Needed: the moving half of a hinge in a drone's rotor arm, 800 a year. The arm folds down 69° by hand and is locked when spread.

All distances run outward from the hinge pin. The arm's axis is 10 mm above it.

- Fixed half: a fork 8.2 mm wide with a 4 mm pin pressed in, and a flat butt face in the pin's plane, from 4 mm above the pin upward. Below that face the fork's lugs reach 4 mm past the pin; its slot reaches 7.5 mm inward of the pin and 7 mm above it.
- Arm tube: 30 mm outside, 27 mm inside. It starts at 35 mm, is joined for good, and has a hole for a 3 mm pin underneath, at 53 mm.
- Locking collar: M33 × 2 inside, with a plain 30.8 mm bore ahead of the thread. It travels 18 mm outward to free the hinge and must stay on the arm. Locked, its plain bore ends at 2.2 mm and its thread runs from 6 to 36 mm.
- Six leads pass in a 13 mm bush, 12 mm long, 2 mm above the arm's axis, and must survive folding.
- Thrust: 108 N upward at 423 mm.

Three jobs follow one another along the axis: hinge, thread and tube joint. Turning from 6061-T6 bar makes the thread and the tube's spigot concentric, and milling then leaves the tongue.

The tongue is 8 mm wide in the 8.2 mm fork, with a 4.1 mm hole that turns on the pin. Its upper end edge is cut back by 2.4 mm so that it swings under the leads without touching them.

Behind the hinge the body is 30.4 mm, and the collar's 30.8 mm bore slides over it. The M33 × 2 thread starts 20 mm out from the pin. Run back, the collar's lip meets that start, so it stops while still engaged and can't be lost.

The tube is bonded on a spigot 26.7 mm across and 35 mm long, with 0.15 mm all round for adhesive. A pin sets its angle. With a 20 mm bore, the spigot sees 108 × 388 / 1,280 = 33 MPa where the tube begins. The metal round the leads' way stays solid.

The part in FreeCAD (millimetres):

```python
"""Arm knuckle. Folding half: tongue, thread for the collar, and the spigot that the tube is bonded on.

z runs outward along the arm's axis from the tongue's end, and y is up: the hinge pin lies at y = -10, z = 4.
FOLD_AT, TUBE_FROM and TUBE_PIN_AT are measured from the drone's middle.
"""

import FreeCAD as App
import Part
from FreeCAD import Vector

ARM_D = 30
COLLAR_D = 36
FOLD_AT = 277
FOLD_DROP = 10
FOLD_PIN = 4
LUG = 4
HEEL = 2.4
TONGUE_W = 8
SWING_DEPTH = 7.5
SWING_RISE = 7
FORK_R = 2
KNUCKLE_D = 30.4
COLLAR_THREAD = 33
THREAD_FROM = 24
WAY_D = 13
WAY_RISE = 2
WAY_L = 12
KNUCKLE_BORE = 20
SPIGOT_D, SPIGOT_L, TUBE_FROM, TUBE_PIN_AT, TUBE_PIN = 26.7, 35, 312, 330, 3
THREAD_L = TUBE_FROM - FOLD_AT + LUG
ARM_KNUCKLE = ([(KNUCKLE_D - 1, 0), (KNUCKLE_D, 0.5), (KNUCKLE_D, THREAD_FROM), (COLLAR_THREAD, THREAD_FROM + (COLLAR_THREAD - KNUCKLE_D) / 2), (COLLAR_THREAD, THREAD_L - 1),
                (COLLAR_THREAD - 2, THREAD_L), (SPIGOT_D, THREAD_L), (SPIGOT_D, THREAD_L + SPIGOT_L - 1), (SPIGOT_D - 1, THREAD_L + SPIGOT_L)],
               [(0, 0), (0, LUG + WAY_L), (KNUCKLE_BORE, LUG + WAY_L), (KNUCKLE_BORE, THREAD_L + SPIGOT_L - 1), (KNUCKLE_BORE + 2, THREAD_L + SPIGOT_L)])


def half_section(outside, inside):
    points = [Vector(d / 2, 0, z) for d, z in outside + inside[::-1]]
    return Part.Face(Part.makePolygon(points + points[:1]))


knuckle = half_section(*ARM_KNUCKLE).revolve(Vector(0, 0, 0), Vector(0, 0, 1), 360)
knuckle = knuckle.cut(Part.makeBox(COLLAR_D, COLLAR_D, LUG, Vector(-COLLAR_D / 2, LUG - FOLD_DROP, 0)))

for x in (-TONGUE_W / 2 - COLLAR_D / 2, TONGUE_W / 2):
    swing = Part.makeBox(COLLAR_D / 2, COLLAR_D / 2, LUG + SWING_DEPTH,
                         Vector(x, SWING_RISE - FOLD_DROP - COLLAR_D / 2, 0))
    swing = swing.makeFillet(FORK_R, [e for e in swing.Edges if e.BoundBox.ZLength > 1])
    knuckle = knuckle.cut(swing)

heel = Vector(0, LUG - FOLD_DROP, 0)
knuckle = knuckle.makeChamfer(HEEL, [e for e in knuckle.Edges if e.CenterOfMass.distanceToPoint(heel) < 0.01])  # so the heel swings under the leads

way = Part.makeCylinder(WAY_D / 2, WAY_L, Vector(0, WAY_RISE, LUG))
fold_pin = Part.makeCylinder((FOLD_PIN + 0.1) / 2, COLLAR_D, Vector(-COLLAR_D / 2, -FOLD_DROP, LUG), Vector(1, 0, 0))
tube_pin = Part.makeCylinder((TUBE_PIN - 0.02) / 2, ARM_D, Vector(0, 0, TUBE_PIN_AT - FOLD_AT + LUG), Vector(0, -1, 0))
knuckle = knuckle.cut(way).cut(fold_pin).cut(tube_pin)

result = knuckle
Part.show(result)
```
